- The inner ring of a wrist joint's main bearing sits on a hub that turns. This part keeps the ring there.
- Heights are from the ring's free end face, positive away from the hub.
- Inner ring: 40 mm bore, 51.5 mm outside, up to 0.1 mm under its nominal width. The outer ring, which stands still, begins at 52.5 mm.
- The hub fills the bore from below and ends at −4.
- Six M2.5 screws come up through the hub on a 34.4 mm circle, first at 30°. Their tips reach +1.5.
- A spacer, 28 mm across, stands on the hub in the middle.
- The gear's cup begins at +2.6 and turns with the hub, but must not be pressed.
- Load: 50 N m of tilting moment on the bearing.
- It runs in grease. Yearly need: 3,000.

The screws come from below, and above there are only 2.6 mm before the gear's cup. So the retainer is its own nut: a turned C45 ring with six M2.5 threads through it.

Its rim is 48 mm across and 2.2 mm thick. It rests on the inner ring, stays 2.25 mm clear of the outer one, and leaves 0.4 mm under the cup. A 39.98 mm spigot enters the bearing's bore, which centres the retainer and gives the threads their length: the screws hold over 5.1 mm, two diameters. The spigot stops 0.4 mm above the hub, so the clamping force goes through the bearing ring even when that is narrow.

At 50 N m the most loaded screw is pulled with 4 x 50 / (6 x 0.0344) = 970 N. Tightened to 0.7 N m, each clamps with roughly 1.4 kN, so the joint stays shut. The 29 mm bore clears the spacer by 0.5 mm all round.

The model, in build123d:

```python
"""Wrist retainer. Heights are from the drive's datum; the inner ring's free end face lies at z = 12, and z points away from the hub."""

from functools import cache
from build123d import *

SEAM = 3  # from a drive's datum to the face of the link on its output
LEAD_IN = 0.5
FIT_PLAY = 0.02
CRUSH = 1.4
CLAMP_GAP = 0.4  # under clamp ring and retainer, which bear on the output bearing's rings alone; those are sold up to 0.1 under their width
LINING_T = 0.5
PRESSURE_T = 0.8
PRESSURE_TRAVEL = 2 * LINING_T  # the shaft's flats run on under the washer, which so follows the linings as they wear
WAVE_GAP = 1.6
NUT_PITCH = 0.5
NUT_TRAVEL = 0.7
DISC_ROOM = 1.5
STANDOFF = 6
BOARD_T = 1.6
READ_HEAD = (4, 5, 1.6)
READ_GAP = 0.8


class Drive:
    """One size of joint drive: the arm's (J1 to J3) or the wrist's (J4 to J6). In the shoulder's two housings the arm's has a longer motor, which lifts all behind it.
    Heights run along its axis, from a datum just inside the housing's output end toward the cap. Screws are (diameter, length)."""

    def __init__(s, name, longer=0):
        def pick(arm, wrist):
            return arm if name == "Arm" else wrist

        s.name, s.motor_name, s.longer = name, "Shoulder" if longer else name, longer
        # Link joint: a spigot in a socket, with an O-ring and a dowel that clocks it and takes torque. Six flush cone-point screws bear on the far flanks of their seats,
        # and so draw it home with 17 or 11 kN: it gapes at 360 or 160 N m, twice the drive's peak or more
        s.spigot_d, s.spigot_l = pick((90, 10), (64, 8))
        s.spigot_play, s.spigot_edge = FIT_PLAY, CRUSH
        s.link_d, s.link_n, s.link_z = pick(5, 4), 6, -s.spigot_l / 2
        s.pin, s.pin_r = pick(((4, 10), 40.5), ((3, 8), 28.5))
        s.tube_bore = pick(72, 50)
        s.pocket_d, s.pocket_x = s.spigot_d - 7, pick(35, 25)  # the neck's hollow, and how near it comes to the joint's axis
        # Output bearing with an O-ring round it, clamp ring and lip seal
        s.roller = pick((60, 90, 13), (40, 65, 10))  # bore, outside, width
        s.roller_pitch, s.roller_d = pick((74.2, 4.9), (52, 3.8))
        s.roller_z = pick(3, 2)
        s.roller_top = s.roller_z + s.roller[2]
        s.gland_z = s.roller_top - 3
        s.hub_top = s.roller_top - pick(6, 4)  # flange and retainer share the bearing's bore
        s.clamp_d, s.clamp_z = pick(106, 77), -SEAM + 0.5
        s.clamp_screw, s.clamp_n, s.clamp_r = pick(((3, 8), 12, 49), ((2.5, 8), 8, 35.2))
        s.clamp_seat = s.clamp_z + s.clamp_screw[0] + 0.2
        s.clamp_floor = s.roller_z + CLAMP_GAP
        s.seal = pick((70, 78, 5), (50, 58, 4))
        # Output flange, with a recess for the heads of the cup's screws, and its hollow shaft
        s.flange_z = -SEAM - s.spigot_l
        s.hollow_d, s.hollow_z = pick((60, -5), (44, -4.5))
        s.recess_d, s.recess_z = pick(42, 29), 0
        s.shaft_d, s.shaft_bore, s.shaft_z = pick((20, 16, 2), (12, 10, 2))
        s.liner_wall = pick(1, 0.8)
        s.retainer_d, s.retainer_t = pick((67, 2.8), (48, 2.2))
        s.retainer_screw, s.retainer_n, s.retainer_r = pick(((4, 22), 8, 25.5), ((2.5, 18), 6, 17.2))
        s.retainer_z, s.retainer_top = s.hub_top + CLAMP_GAP, s.roller_top + s.retainer_t
        # Strain wave gear, cup set of size 25 or 17; two places on the cup's screw circle take hardened dowels
        s.gear_size, s.gear_d, s.gear_w, s.gear_pitch = pick((25, 85, 10, 63.5), (17, 60, 6.5, 43.2))
        s.cup_z = s.retainer_top + CLAMP_GAP
        s.gear_z = s.cup_z + pick(21.8, 21.4)
        s.boss_d, s.boss_t, s.washer_t = pick((40, 5.5, 5), (28, 3.5, 4))
        s.washer_z = s.cup_z + s.boss_t
        s.cup_screw, s.cup_n, s.cup_r = pick(((5, 30), 8, 15), ((4, 22), 6, 10))
        s.cup_pin = pick((5, 26), (4, 18))
        s.cup_pin_z = s.washer_z + s.washer_t - s.cup_pin[1]
        s.gear_screw, s.gear_n, s.gear_r = pick(((4, 18), 12, 37.5), ((3, 12), 8, 27))
        s.web_z = s.gear_z + s.gear_w
        s.relief_d, s.relief = pick((66, 1.5), (46, 0.8))  # the web stands clear of cup and cam
        s.cam_screw, s.cam_n, s.cam_r = pick(((3, 14), 4, 14.2), ((2.5, 10), 4, 9.7))
        s.cam_top = s.web_z - 0.3
        # Rotor shaft and its bearings
        s.rotor_z, s.rotor_bore = s.cam_top - 2, pick(22, 13.5)
        s.ball = pick((35, 44, 5), (25, 32, 4))
        s.lip_d = s.ball[1] - 2  # shoulder for a bearing's outer ring
        s.front_z = s.web_z + pick(3, 2.5)
        s.web_top = s.front_z + s.ball[2]
        s.pilot, s.inner_seal = pick(((20, 27, 4), (20, 26, 4)), ((12, 18, 4), (12, 16, 3)))  # bearing and lip seal between rotor shaft and output shaft
        # Frameless motor
        s.motor_d, s.stack, s.overhang, s.motor_rim = pick((85, 13 + longer, 5.5, 2.2), (60, 10, 4.5, 1.8))
        s.gap_d, s.magnet_bore = pick((63, 51), (43, 33))
        s.stack_z = s.web_top + 1 + s.overhang
        s.magnet_z, s.magnet_l = s.stack_z - 2, s.stack + 4
        s.winding_top = s.stack_z + s.stack + s.overhang
        s.winding_r = pick(36.5, 27.2)
        # Pin brake. Its disc is a 5.5 g or 2 g ring with tapered spokes; the larger is waisted between them, so that ring and spoke spring together as they meet the pin.
        # At 3000 rpm either sees 900 to 1200 MPa, of its steel's 1400. It then slips
        s.skirt_z = s.winding_top + 1
        s.disc_t, s.disc_bore, s.disc_play = pick((1.5, 38, 0.6), (1, 28, 0.25))
        s.disc_waist, s.disc_root, s.disc_tip, s.brake_r = pick((21.5, 24, 32.5, 31.5), (16.5, 16.5, 24, 23.1))  # radii
        s.spoke_n, s.spoke_w, s.spoke_tip, s.spoke_fillet = pick((3, 6.5, 2, 5), (4, 3.2, 2.2, 3.5))
        s.clutch_z = s.winding_top + pick(0.5, 1)
        s.disc_z = s.clutch_z + LINING_T
        s.disc_top = s.disc_z + s.disc_t
        s.lining_d, s.pressure_d, s.pressure_z = pick(47, 33), pick(47, 35), s.disc_top + LINING_T
        s.flat_z = s.pressure_z - PRESSURE_TRAVEL
        s.wave_t, s.wave_force = pick((0.5, 190), (0.25, 46))
        s.nut_z = s.pressure_z + PRESSURE_T + WAVE_GAP
        s.nut_thread_z = s.nut_z - NUT_TRAVEL - NUT_PITCH
        # Rear bearing seat, encoders and board
        s.room_d = pick(96, 71)
        s.seat_z = s.disc_top + DISC_ROOM
        s.seat_t = pick(11, 9.5)
        s.seat_top = s.seat_z + s.seat_t
        s.rear_z = s.seat_top - 1.2 - s.ball[2]
        s.seat_r, s.seat_hollow, s.skirt_bore = pick((45.2, 54, 67), (32.7, 39, 49.6))
        s.notch_x, s.notch_w = pick((35, 22), (26, 16))  # ways for the wires from the neck and from the motor
        s.board_z = s.seat_top + STANDOFF
        s.code_seat, s.code_z, s.code_top = s.seat_top - 1, s.seat_top + 0.5, s.board_z - READ_HEAD[2] - READ_GAP
        s.code_bore, s.code_d, s.code_thread = *pick((32, 46), (22, 32)), 3.5
        s.rotor_top, s.shaft_top = s.code_top - 1.8, s.code_top - 1
        s.pilot_z = s.rotor_top - 4 - s.pilot[2]
        s.board_d, s.board_hole, s.standoff_r = pick((90, 14, 40), (67, 9, 29.5))
        s.board_top = s.board_z + BOARD_T
        s.pad, s.pad_r = pick(((17, 28), 33), ((13, 24), 24))
        s.wire, s.wire_bend, s.plug = pick((2.4, 7.5, (3.5, 22, 7)), (1.8, 5.6, (2.5, 16, 6)))
        s.shaft_plug_r, s.riser = pick((18, 42.5), (14, 30.5))  # mouth of the shaft's plug; where the wires from the neck pass the board
        s.window_low = s.winding_top - pick(1, 4)
        # Cap and trim ring
        s.cap_d, s.cap_h, s.face_d = pick((107, 7, 92), (75, 8.5, 60))
        s.hook_z = pick(-14, -11)  # the edge that the hooks catch, from the middle of the rim
        s.hook_rib_z = s.hook_z + pick(3, 6)  # their ribs begin over the board
        # At the joint: the gear's rated torque, and what the bridge's peak current gives through it at 75 % efficiency. Motor and bridge: what they give without rest
        s.rated, s.peak = pick((87, 180), (24, 54))
        s.motor_torque, s.bridge_amps = pick((2.4 if longer else 1.4, 15), (0.5, 5.5))


WRIST = Drive("Wrist")
DOWN = (Align.CENTER, Align.CENTER, Align.MAX)
FLIP = Rot(180, 0, 0)


def outline(corners):
    """The points of a half section from its corners (radius, height); a third number chamfers that corner."""
    points = []
    for before, corner, after in zip(corners[-1:] + corners[:-1], corners, corners[1:] + corners[:1]):
        here = Vector(*corner[:2])
        if len(corner) == 2:
            points.append(here)
        else:
            points += [here + (Vector(*other[:2]) - here).normalized() * corner[2] for other in (before, after)]
    return [(p.X, p.Y) for p in points]


def half_section(corners):
    with BuildSketch(Plane.XZ) as section:
        Polygon(*outline(corners), align=None)
    return section.sketch


def circle_of(r, n, z=0, start=0, up=True):
    """Places on a bolt circle; their z points out of the work, up or down."""
    return [Rot(0, 0, start + 360 * k / n) * Pos(r, 0, z) * (Location() if up else FLIP) for k in range(n)]


def drilled(places, d, depth, above=0):
    with Locations(*[place * Pos(0, 0, above) for place in places]):
        Cylinder(d / 2, depth + above, align=DOWN, mode=Mode.SUBTRACT)


def retainer_screws(s, z, up=True):
    return circle_of(s.retainer_r, s.retainer_n, z, 180 / s.retainer_n, up)


def retainer_section(s):
    bore, spigot, r = s.boss_d / 2 + LEAD_IN, (s.roller[0] - FIT_PLAY) / 2, s.retainer_d / 2
    return [(bore, s.retainer_z, 0.3), (spigot, s.retainer_z, LEAD_IN), (spigot, s.roller_top), (r, s.roller_top, 0.3), (r, s.retainer_top, 0.3), (bore, s.retainer_top, 0.3)]


@cache
def retainer(s):
    """Its own screws draw its rim onto the output bearing's inner ring; its spigot stays clear of the flange's hub."""
    with BuildPart() as part:
        revolve(half_section(retainer_section(s)), Axis.Z)
        drilled(retainer_screws(s, s.retainer_top), s.retainer_screw[0], s.retainer_top - s.retainer_z)
    return part.part


result = retainer(WRIST)
```
